The camera head needs a ring that holds its front window and keeps the lamp cover in place. Take the head's front face as zero, and count inward.

- Window: glass, 24 mm across and 3 mm thick, glued in.
- Lamp cover: acrylic, 0 to 4 mm deep, with a 28.1 mm bore. It seals by itself at its edge and must not be clamped hard. The joint between its bore and this ring must be sealed.
- Head wall: 8 to 14 mm deep, of aluminium, with an M26 × 1 thread.
- Lens barrel: 19 mm across; its front is 5 mm deep.

Outside is sewage at up to 1 bar. The head scrapes along pipe walls, and the ring must come out for service. One in each camera, 120 a year.

Tightening must not load the acrylic. The ring therefore has a 28 mm shank that seats on the metal wall at 8 mm, and the thread pulls against that. The shank is 8.2 mm long, so the 32 mm flange, 1.2 mm thick, stands 0.2 mm clear of the cover's face. With 8 mm it would just meet the cover, and that leaves nothing for tolerances: with 0.05 mm of error each in the shank, the head and the cover, the flange could press the acrylic by 0.15 mm before the shank seats. With 8.2 mm the same errors leave a gap of 0.05 to 0.35 mm.

A 1 mm O-ring lies in a groove of 26.5 mm floor, 2 mm deep in the cover's bore. It is squeezed to 0.8 mm there.

The window drops into a 24.1 mm seat, onto a ledge that narrows to 20 mm. Water at 1 bar pushes it against that ledge with only 45 N. Its face lies 1.4 mm below the rim, so the rim takes the scraping. The lens barrel has 0.5 mm all round, and 2 mm to the glass.

Two 1.5 mm holes in the flange take a pin spanner. They are 1 mm deep and blind. A drill's point would leave only 0.05 mm of steel at the corner between flange and shank, so they are milled with a flat floor, which leaves 0.2 mm. I had stainless 303 in mind for the ring, but the sulphur that lets it cut freely also lets it pit in sewage, above all in the crevice at the O-ring. It must be turned from 316L instead. Neither steel is hard, so the rim is a wearing part.

The part in CadQuery (millimetres):

```python
"""Lens ring. z = 0 is the head's front face and z points outward, so depths into the head are negative.

HEAD_FRONT and HEAD_WALL are counted forward from the axis on which the head pans.
"""

import cadquery as cq

RIGHT, LEFT = -1, 1
SIDES = (RIGHT, LEFT)
HEAD_FRONT = 46
HEAD_WALL = (32, 38)
LAMP_COVER = (50.6, 43.6, 4)
LENS_THREAD, LENS_SHANK, LENS_RING_D, LENS_RING_T, LENS_SPANNER, WINDOW_D, WINDOW_T = 26, 28, 32, 1.2, 27, 24, 3


def corners(profile):
    """A turned profile's points (diameter, height, and a chamfer if there is one) as (radius, height)."""
    points = [cq.Vector(p[0] / 2, p[1]) for p in profile]
    out = []
    for k, (given, p) in enumerate(zip(profile, points)):
        neighbours = (points[k - 1], points[(k + 1) % len(points)])
        out += [p + (q - p).normalized() * given[2] for q in neighbours] if len(given) > 2 else [p]
    return [(p.x, p.y) for p in out]


LENS_AT = HEAD_WALL[1] - HEAD_FRONT
LENS_GAP = 0.2  # between lamp cover and flange, so that the shank seats first
LENS_RIM = LENS_GAP + LENS_RING_T
LENS_SEAL_AT, LENS_THREAD_AT = -LAMP_COVER[2] / 2, (LENS_AT - 1.6, LENS_AT - 5.8)
LENS_RING = [
    (20, LENS_THREAD_AT[1], 0.3), (LENS_THREAD, LENS_THREAD_AT[1], 0.7), (LENS_THREAD, LENS_THREAD_AT[0]), (24.6, LENS_THREAD_AT[0]), (24.6, LENS_AT), (LENS_SHANK, LENS_AT, 0.2),
    (LENS_SHANK, LENS_SEAL_AT - 0.7), (26.5, LENS_SEAL_AT - 0.7), (26.5, LENS_SEAL_AT + 0.7), (LENS_SHANK, LENS_SEAL_AT + 0.7), (LENS_SHANK, LENS_GAP),
    (LENS_RING_D, LENS_GAP), (LENS_RING_D, LENS_RIM, 0.5), (WINDOW_D + 0.1, LENS_RIM, 0.4), (WINDOW_D + 0.1, -WINDOW_T), (20, -WINDOW_T),
]

ring = cq.Workplane("XZ").polyline(corners(LENS_RING)).close().revolve(360, (0, 0, 0), (0, 1, 0))

# pin spanner holes, milled, with a flat floor
ring = (
    ring.faces(">Z")
    .workplane(origin=(0, 0, LENS_RIM))
    .pushPoints([(side * LENS_SPANNER / 2, 0) for side in SIDES])
    .hole(1.5, 1)
)

result = ring
```
